A servo rotor needs metal at both ends that can be drilled away to balance it. The same pieces must protect the rotor during assembly: its magnets pull it against the stator with up to 400 N, and the glass wrap over them may not touch the teeth.

The rotor's core is 119 long, and one piece goes against each end face, on a shaft seat of 32.05. The wrap is 61.0 across and the stator's bore 62. The rotor goes in rear end first, between centres, and stops with its core level with the stator's teeth, which are also 119 long. The rear piece has 4 mm up to the shaft's collar, and the front one has 5 mm of seat. They may not lead the magnets' flux from pole to pole. Speed is up to 6,000 rpm. We use 6,000 pieces a year.

Steel would short the magnets at their ends, so the ring is brass. C360 turns and drills cleanly, and a plain ring is quickest from hollow bar.

The outside is 61.4. That stands 0.2 beyond the wrap all round, so the rear ring, which leads the way in, touches the teeth first, and it still leaves 0.3 to the bore. The front ring stops just short of the teeth and can't guard the wrap: there the centres must hold the rotor in line, or its front end sinks and lays the wrap on the teeth's edge. When running, both rings stand just outside the teeth. Chamfers of 0.5 let it ride along the teeth without digging in.

The bore is 31.98, a press of 0.07 on the seat. The ring fills the 4 mm of room. It is drilled on the rotor, so the holes must stop short of the steel core behind it, whose chips would cling to the magnets. A 5 mm hole at a radius of 25, with the tip of its point 3.5 deep, takes out 0.42 g, or about 10 g mm, and there is space for many of them.

The model, in build123d:

```python
"""Balance ring."""

import math
from build123d import *

LEAD_IN = 0.5
CORE_BORE = 32
CORE_FIT = 0.05
BALANCE_D, BALANCE_T, BALANCE_FIT = 61.4, 4, 0.07  # larger than the bandage, which it keeps off the teeth on the way in


def corner_arc(before, point, after):
    """Start, middle and end of the arc that rounds a corner; a sharp corner gives its point."""
    here = Vector(point[:2])
    if len(point) < 3:
        return [here]
    a, b = (Vector(before[:2]) - here).normalized(), (Vector(after[:2]) - here).normalized()
    half, radius = math.acos(a.dot(b)) / 2, point[2]
    return [here + a * radius / math.tan(half), here + (a + b).normalized() * radius * (1 / math.sin(half) - 1), here + b * radius / math.tan(half)]


def outline(points, plane=Plane.XY):
    """A face through the points; a third number rounds that corner."""
    if sum(a[0] * b[1] - a[1] * b[0] for a, b in zip(points, [*points[1:], points[0]])) < 0:
        points = points[::-1]
    arcs = [corner_arc(points[i - 1], p, points[(i + 1) % len(points)]) for i, p in enumerate(points)]
    with BuildSketch(plane) as sketch:
        with BuildLine():
            for last, arc in zip(arcs[-1:] + arcs, arcs):
                Line(last[-1], arc[0])
                if len(arc) > 1:
                    ThreePointArc(*arc)
        make_face()
    return sketch.sketch


def section(profile):
    return outline([(d / 2, *rest) for d, *rest in profile], Plane.XZ)


def ring(outer, inner, z0, z1):
    return section([(inner, z0), (outer, z0), (outer, z1), (inner, z1)])


CORE_SEAT_D = CORE_BORE + CORE_FIT
BALANCE_BORE = CORE_SEAT_D - BALANCE_FIT

with BuildPart() as disc:
    revolve(ring(BALANCE_D, BALANCE_BORE, 0, BALANCE_T), Axis.Z)
    chamfer(disc.edges().filter_by(GeomType.CIRCLE), LEAD_IN)

result = disc.part
```
